Two cheeks, 82.5 to either side of the beam, form the frame of a mask aligner's exposure head and hold its two 45° mirrors. Measured from the turret's axis and the level of the folded beam, they stand on a base plate 49 below that reaches 133 forward, carry the lamp's deck 98 above and an outlet plate 120 below, between 131 and 312 forward, and take the first mirror's bridge 16 behind the axis and 16 below; the main mirror, 220 forward, has a plate 96 long that spans both cheeks on 10 mm springs and is adjusted from the hood's slope. Sheet covers close round them with inner faces 310 forward, 133 forward below the base plate, 87 forward above the hood, 87 behind, 69 above the beam over the hood, and on a 45° slope 12 outside the main mirror, and three of them press microswitches on one cheek; the front end weighs about 3 kg, centred on the main mirror, and 80 cheeks are needed a year.

Everything that guides the beam hangs on these plates, so each is milled in one piece from 8 mm 6061 and anodised black. Covers and decks screw into threads in its edges, which saves brackets.

Both sides use the same part. The main mirror has two adjusters on one cheek and one on the other, so each cheek has all three threads. The microswitches' holes go right through, and only one cheek uses them.

A slot 110 long, open towards the hood's slope, lets the mirror's plate drop in from outside. Its floor is the ledge for the springs.

A window of 105 x 67 saves about 150 g, and a second one lies further forward. Beside the step over the base plate, 24.5 mm of height is left under the larger window. Half the front's weight, 15 N at 89 mm, would stress that strip alone with 6 x 1,335 / (8 x 24.5²) = 1.7 MPa.

A 9 mm hole clears the inner corner of the step.

The model, in FreeCAD:

```python
"""Cheek. A side of the head's frame.

y and z start from the fold mirror's centre, and x from the middle of the cheek's thickness.
The head's forward is -y; FRONT is the operator's side of the aligner, -x.
"""

import FreeCAD as App
import Part
from FreeCAD import Vector
from math import sin, sqrt, tan

UP, DOWN, FRONT, REAR, FAR = Vector(0, 0, 1), Vector(0, 0, -1), Vector(-1, 0, 0), Vector(1, 0, 0), Vector(0, 1, 0)
PITCH = {2: 0.4, 3: 0.5, 4: 0.7, 5: 0.8, 6: 1, 8: 1.25, 10: 1.5, 12: 1.75}
CLEARANCE = {3: 3.4, 4: 4.5, 5: 5.5, 6: 6.6, 8: 9}


def at(point, way=UP):
    """A place whose z points along way."""
    return App.Placement(Vector(*point), App.Rotation(UP, way))


def both(size, middle=0):
    return middle - size, middle + size


def grid(xs, ys, zs, way=UP):
    xs, ys, zs = (v if isinstance(v, (tuple, list)) else (v,) for v in (xs, ys, zs))
    return [at((x, y, z), way) for x in xs for y in ys for z in zs]


def on(frame, places):
    return [frame * place for place in places]


SWING_R = 220
TOWER_D = 178
SHEET = 2
HEAD_Z = 421
HEAD_PLATE_T = 12
HOOD_Z = 362
CREASE_Z = 410
TOWER_Z = 553
HOOD_FRONT, HOOD_KNEE = -312, -131
FOLD_Z = 482  # height of the folded beam
SLOPE_OUT = (CREASE_Z - HOOD_FRONT - FOLD_Z - SWING_R) / sqrt(2)  # from the main mirror's face to the hood's slope
COVER_SCREWS = (-78, 75)
CHEEK_T, CHEEK_TOP, CHEEK_BACK = 8, 580, TOWER_D / 2 - SHEET
CHEEK_FOOT_Y, CHEEK_TOE_Y, CHEEK_DECK_Y = (-110, -20, 70), (-290, -155), both(65)
REAR_H = TOWER_Z - HEAD_Z - 0.4
KNEE_SCREW_Z, REAR_SCREW_Z, TOWER_SCREW_Z = (378, 405), both(40, HEAD_Z + REAR_H / 2), (561, 573)
MIRROR_T, MIRROR_PLATE_T, MIRROR_SPRING_L = 4, 4, 10
MAIN_ADJUSTERS = (-40, 40, 0)
BRIDGE_T, BRIDGE_SCREWS = 8, both(24)
BRIDGE_FACE = -MIRROR_T - MIRROR_PLATE_T - MIRROR_SPRING_L
SWITCH_HOLE = 4.75
ROLLER_TOP = 13.8
MAIN_MIRROR = App.Placement(Vector(0, -SWING_R, FOLD_Z), App.Rotation(Vector(1, 0, 0), 45))
FOLD_MIRROR = App.Placement(Vector(0, 0, FOLD_Z), App.Rotation(Vector(1, 0, 0), 45))
CHEEK_THREADS = [  # places, size, depth
    (grid(0, CHEEK_FOOT_Y, HEAD_Z + HEAD_PLATE_T, DOWN) + grid(0, CHEEK_TOE_Y, HOOD_Z, DOWN) + grid(0, CHEEK_DECK_Y, CHEEK_TOP), 4, 10),
    (grid(0, HOOD_KNEE - SHEET, KNEE_SCREW_Z, FAR) + grid(0, CHEEK_BACK, REAR_SCREW_Z + TOWER_SCREW_Z, FAR), 3, 7),
    (on(MAIN_MIRROR, grid(0, COVER_SCREWS, SLOPE_OUT - SHEET)), 3, 8),
    (on(MAIN_MIRROR, grid(0, MAIN_ADJUSTERS, MIRROR_T - MIRROR_SPRING_L)), 4, 9),
]
SWITCH_THREADS = on(MAIN_MIRROR, grid(-CHEEK_T / 2, both(SWITCH_HOLE, 63.5), SLOPE_OUT - ROLLER_TOP, FRONT))
SWITCH_THREADS += grid(-CHEEK_T / 2, CHEEK_BACK - ROLLER_TOP, both(SWITCH_HOLE, 539) + both(SWITCH_HOLE, 564), FRONT)


def outline(corners, x):
    """A face at x through corners (y, z) or (y, z, radius)."""
    points = [Vector(x, corner[0], corner[1]) for corner in corners]
    arcs, ends = [], []
    for i, corner in enumerate(corners):
        point = points[i]
        if len(corner) == 2:
            arcs.append([])
            ends.append((point, point))
            continue
        radius = corner[2]
        back = (points[i - 1] - point).normalize()
        ahead = (points[(i + 1) % len(points)] - point).normalize()
        half = back.getAngle(ahead) / 2
        start = point + back * (radius / tan(half))
        end = point + ahead * (radius / tan(half))
        middle = point + (back + ahead).normalize() * (radius / sin(half) - radius)
        arcs.append([Part.Arc(start, middle, end).toShape()])
        ends.append((start, end))
    edges = []
    for i, arc in enumerate(arcs):
        edges += [Part.LineSegment(ends[i - 1][1], ends[i][0]).toShape()] + arc
    return Part.Face(Part.Wire(edges))


def prism(corners, span):
    return outline(corners, span[0]).extrude(Vector(span[1] - span[0], 0, 0))


def block(y, z, x, radius):
    """A pad or pocket between the given limits, its corners along x rounded."""
    return prism([(y[0], z[0], radius), (y[1], z[0], radius), (y[1], z[1], radius), (y[0], z[1], radius)], x)


def drill(places, d, depth):
    cylinder = Part.makeCylinder(d / 2, depth, Vector(0, 0, -depth))
    return [cylinder.transformed(place.toMatrix()) for place in places]


def tap(places, size, depth):
    """Blind threads, with the tap drill three pitches deeper."""
    return drill(places, size, depth) + drill(places, round(size - PITCH[size], 1), depth + 3 * PITCH[size])


own = App.Placement(Vector(0, 0, -FOLD_Z), App.Rotation())
front, knee, foot, roof = HOOD_FRONT + SHEET + 0.5, HOOD_KNEE - SHEET, HEAD_Z + HEAD_PLATE_T, TOWER_Z - SHEET - 0.5
rise = CREASE_Z - HOOD_FRONT - SHEET * sqrt(2)
corners = [(front, HOOD_Z), (knee, HOOD_Z), (knee, foot), (CHEEK_BACK, foot), (CHEEK_BACK, CHEEK_TOP), (-84, CHEEK_TOP), (-84, roof, 4.5), (roof - rise, roof, 5), (front, front + rise, 5)]
ledge = MIRROR_T - MIRROR_SPRING_L

cheek = prism([(y, z - FOLD_Z, *r) for y, z, *r in corners], both(CHEEK_T / 2))
cheek = cheek.cut(drill([own * at((CHEEK_T / 2, knee + 2, foot - 2), REAR)], 9, CHEEK_T))
cheek = cheek.cut(block(both(55), (ledge, 40), both(CHEEK_T), 4.5).transformed((own * MAIN_MIRROR).toMatrix()))
cheek = cheek.cut(block((-150, -45), (-22, 45), both(CHEEK_T), 12))
cheek = cheek.cut(prism([(-275, -92, 10), (-160, -92, 10), (-160, -45, 10), (-190, -7, 10)], both(CHEEK_T)))
for places, size, depth in CHEEK_THREADS:
    cheek = cheek.cut(tap(on(own, places), size, depth))
cheek = cheek.cut(drill(on(own, SWITCH_THREADS), 2, 6))
cheek = cheek.cut(drill(on(own, SWITCH_THREADS), 1.6, CHEEK_T))
cheek = cheek.cut(drill(on(own * FOLD_MIRROR, grid(CHEEK_T / 2, BRIDGE_SCREWS, BRIDGE_FACE - BRIDGE_T / 2, REAR)), CLEARANCE[4], CHEEK_T))

result = cheek.removeSplitter()
Part.show(result)
```
